- Closes a service opening in the side of a field machine's body. Behind it a crank and a cam turn at 30 rpm, and a roller runs on the cam.
- Datum: the opening's centre, y forward, z up, on a flat 3 mm steel wall.
- Opening: 172 x 96 mm, corners 8.
- The wall has four M5 threads at y ±97, z ±40.
- Neighbours on the same face: bolt heads above z +58, a rack post ahead of y +109, cable glands below z -59. The wall ends at y -110.
- Load: a hand or knee leaning on it.
- Rain, mud and dust. It comes off for adjustment and greasing.
- 150 a year.

The job is to keep hands out and come off quickly, so a flat plate is enough. It is laser cut from 2 mm S235 and powder coated, with no bends.

At 212 x 112 mm it laps the opening by 20 mm at each end and 8 mm above and below. A push inward therefore lands on the wall and not on the screws. The long lap is at the ends because the threads are there; each hole centre is 9 mm from the plate's end. The short lap keeps the plate 2 mm under the bolt heads and 3 mm over the glands.

Four 5.5 mm holes give the M5 screws clearance. The corners are rounded to 6 mm. There is no seal, so it sheds splashes but isn't watertight.

CAD program (FreeCAD, mm):

```python
"""Drive hatch. The opening's centre is at y 328, z 725; x = 0 is the wall's outer face, and x points outward."""

import FreeCAD as App
import Part
from FreeCAD import Vector

CLEAR = {3: 3.4, 4: 4.5, 5: 5.5, 6: 6.6, 8: 9, 10: 11}
SIDES = (1, -1)  # the two signs, for places either side of a centre


def grid(x, y):
    return [(i * x, j * y) for i in SIDES for j in SIDES]


DRIVE_HATCH_AT = (328, 725)
DRIVE_HATCH = (212, 112, 6)
DRIVE_HATCH_SCREWS = [(DRIVE_HATCH_AT[0] + y, DRIVE_HATCH_AT[1] + z) for y, z in grid(97, 40)]
THIN = 2


def holes(places, d):
    """Round holes through the hatch."""
    return [Part.makeCylinder(d / 2, THIN, Vector(0, y, z), Vector(1, 0, 0)) for y, z in places]


width, height, radius = DRIVE_HATCH
corner = Vector(0, DRIVE_HATCH_AT[0] - width / 2, DRIVE_HATCH_AT[1] - height / 2)
hatch = Part.makeBox(THIN, width, height, corner)
hatch = hatch.makeFillet(radius, [e for e in hatch.Edges if abs(e.Length - THIN) < 1e-6])
hatch = hatch.cut(holes(DRIVE_HATCH_SCREWS, CLEAR[5]))

result = hatch
Part.show(result)
```
